A toy quadcopter has two rotors that turn clockwise seen from above, each with two loose blades. This is the blade for them. Datum: the blade's pivot axis, with z = 0 on the hub's face; mm.

- It swings on a post of 2.4, at least 90° each way, between hub and cap, which stand 2.8 apart. The post is 5.8 from the rotor's shaft. Hub and cap are 19 x 7.2 with round ends, and a boss of 3.4 stands between them at the middle; the blade must clear all three as it swings.
- The rotor may be at most 122 across.
- At 7,500 rpm two blades lift 53 g together; at 6,100 rpm, 35 g.
- The arm's top lies 6.8 below the hub's face, and the pod's top, within 9.5 of the shaft, 3.7 below. The blade must clear both.
- It will strike furniture, and fingers.
- 400,000 a year.

Strikes decide the material: polypropylene bends and comes back, and it is light. The blade weighs about half a gram. At 7,500 rpm that pulls with roughly 9 N at the pivot. The eye has 3.2 x 2.6 = 8.3 mm² beside its hole, so the stress is near 1 MPa.

The eye is 2.6 mm high in a gap of 2.8 mm, and its hole is 2.6 mm on a post of 2.4 mm. So the blade swings freely, and spin straightens it.

The blade reaches 54 mm, for a rotor of just under 120 mm. It is about 15 mm wide near the root, where the air meets it slowly, and 6.5 mm at the tip. The pitch falls from about 17° to 12° outward, as speed grows. The section is cambered by about 0.6 mm, 1 mm thick in the middle and about 0.7 mm at the edges. A pointed tongue runs from the eye into the blade, so that the thickness does not jump where it bends most.

CAD program (build123d, mm):

```python
"""Blade B."""

import math
from functools import cache
from build123d import *

DRAFT = 1.0
BLADE_POST = 2.4
BLADE_EYE = 2.6
BLADE_PLAY = 0.2
BLADE_L, BLADE_ROOT, BLADE_HEEL = 54, (5.8, 10), 3.9
BLADE_PLAN = [(BLADE_HEEL, 2), (BLADE_HEEL, -4.0, 1), (9.5, -7.2, 7), (BLADE_L, -3.2, 1.8), (BLADE_L, 3.3, 1.8), (9.5, 8.4, 8), (2.3, 3.4, 2), (2.3, 2)]
BLADE_ROWS = [(1, 0.6, -0.1, 18, 18), (10, 0.6, -0.4, 18, 17), (19, 0.5, -0.7, 16, 17.5), (28, 0.4, -1.1, 14, 17.5), (37, 0.3, -1.5, 12, 16), (46, 0.2, -2.1, 10, 14), (55, 0, -2.8, 8, 12)]
BLADE_CAMBER, BLADE_T, BLADE_EDGE = 0.8, 1.0, 0.6


def lean(height, angle=DRAFT):
    return abs(height) * math.tan(math.radians(angle))


def outline(points, inset=0.0):
    """The sketch through corners (x, y) or (x, y, radius), drawn in by inset."""
    at = [Vector(p[0], p[1]) for p in points]
    turn = math.copysign(1, sum(a.cross(b).Z for a, b in zip(at, at[1:] + at[:1])))
    corners = []
    for k, point in enumerate(points):
        u, v = (at[k] - at[k - 1]).normalized(), (at[(k + 1) % len(at)] - at[k]).normalized()
        corner = at[k] + Vector(-u.Y - v.Y, u.X + v.X) * (turn * inset / (1 + u.dot(v)))
        if len(point) > 2 and point[2]:
            r, half = max(point[2] - math.copysign(1, u.cross(v).Z * turn) * inset, 0.2), math.acos(u.dot(v)) / 2
            corners.append((corner - u * r * math.tan(half), corner + (v - u).normalized() * (r / math.cos(half) - r), corner + v * r * math.tan(half)))
        else:
            corners.append((corner,))
    edges = []
    for this, following in zip(corners, corners[1:] + corners[:1]):
        edges += [Edge.make_three_point_arc(*this)] if len(this) == 3 else []
        edges += [Edge.make_line(this[-1], following[0])] if (this[-1] - following[0]).length > 1e-5 else []
    return Face(Wire(edges))


def pad(points, z0, z1, mode=Mode.ADD, inset=0.0, draft=DRAFT, on=Plane.XY, edge=0):
    """A drafted pad, rib or pocket: its outline at z0, narrower at z1, where edge rounds it."""
    solid = Solid.make_loft([(on.offset(z) * outline(points, inset + lean(z - z0, draft))).outer_wire() for z in (z0, z1)], ruled=True)
    if edge:
        solid = solid.fillet(edge, solid.faces().sort_by(Axis(on.origin, on.z_dir))[-1 if z1 > z0 else 0].edges())
    add(solid, mode=mode)


def boss(places, d, z0, z1, mode=Mode.ADD, draft=0.6, on=Plane.XY, tip=None):
    """Round bosses or holes: diameter d at z0, narrower at z1."""
    r0, r1 = d / 2, tip / 2 if tip else d / 2 - lean(z1 - z0, draft)
    planes = [Plane(on.from_local_coords((p[0], p[1], z0)), on.x_dir, on.z_dir * math.copysign(1, z1 - z0)) for p in places]
    add([Solid.make_cone(r0, r1, abs(z1 - z0), plane) if r0 != r1 else Solid.make_cylinder(r0, abs(z1 - z0), plane) for plane in planes], mode=mode)


def hole(places, d, z0, z1, draft=0, on=Plane.XY, tip=None):
    boss(places, d, z0, z1, Mode.SUBTRACT, draft, on, tip)


ORIGIN = [(0, 0)]


def blade_point(row, across_chord, lift=0.0):
    u, v, z, chord, pitch = row
    rise = BLADE_CAMBER * (1 - across_chord**2) + lift
    return Vector(u, v + across_chord * chord / 2, z + across_chord * chord / 2 * math.tan(math.radians(pitch)) + rise)


@cache
def make_blade_a():
    """Turns anticlockwise seen from above."""
    width, reach = BLADE_ROOT
    with BuildPart() as blade:
        sections = []
        for row in BLADE_ROWS:
            top, bottom = ([blade_point(row, t, s * (BLADE_EDGE if t else BLADE_T) / 2) for t in (-1, 0, 1)] for s in (1, -1))
            sections.append(Face(Wire([Edge.make_three_point_arc(*top), Edge.make_line(top[2], bottom[2]), Edge.make_three_point_arc(*bottom[::-1]), Edge.make_line(bottom[0], top[0])])))
        loft(sections)
        pad(BLADE_PLAN, -6, 6, Mode.INTERSECT, draft=0)
        tip = [(reach - 3.2, -width / 2, 6), (reach + 0.7, 0, 1.4), (reach - 3.2, width / 2, 6)]
        pad([(-width / 2, -width / 2, width / 2), *tip, (-width / 2, width / 2, width / 2)], 0, BLADE_EYE, edge=0.3)
        pad([(BLADE_HEEL - 0.1, -width / 2), *tip, (BLADE_HEEL - 0.1, width / 2)], 0.2, -0.9, inset=0.1)
        hole(ORIGIN, BLADE_POST + BLADE_PLAY, -1, BLADE_EYE + 1)
    return blade.part


@cache
def make_blade_b():
    with BuildPart() as blade:
        add(make_blade_a().mirror(Plane.XZ))
    return blade.part


result = make_blade_b()
```
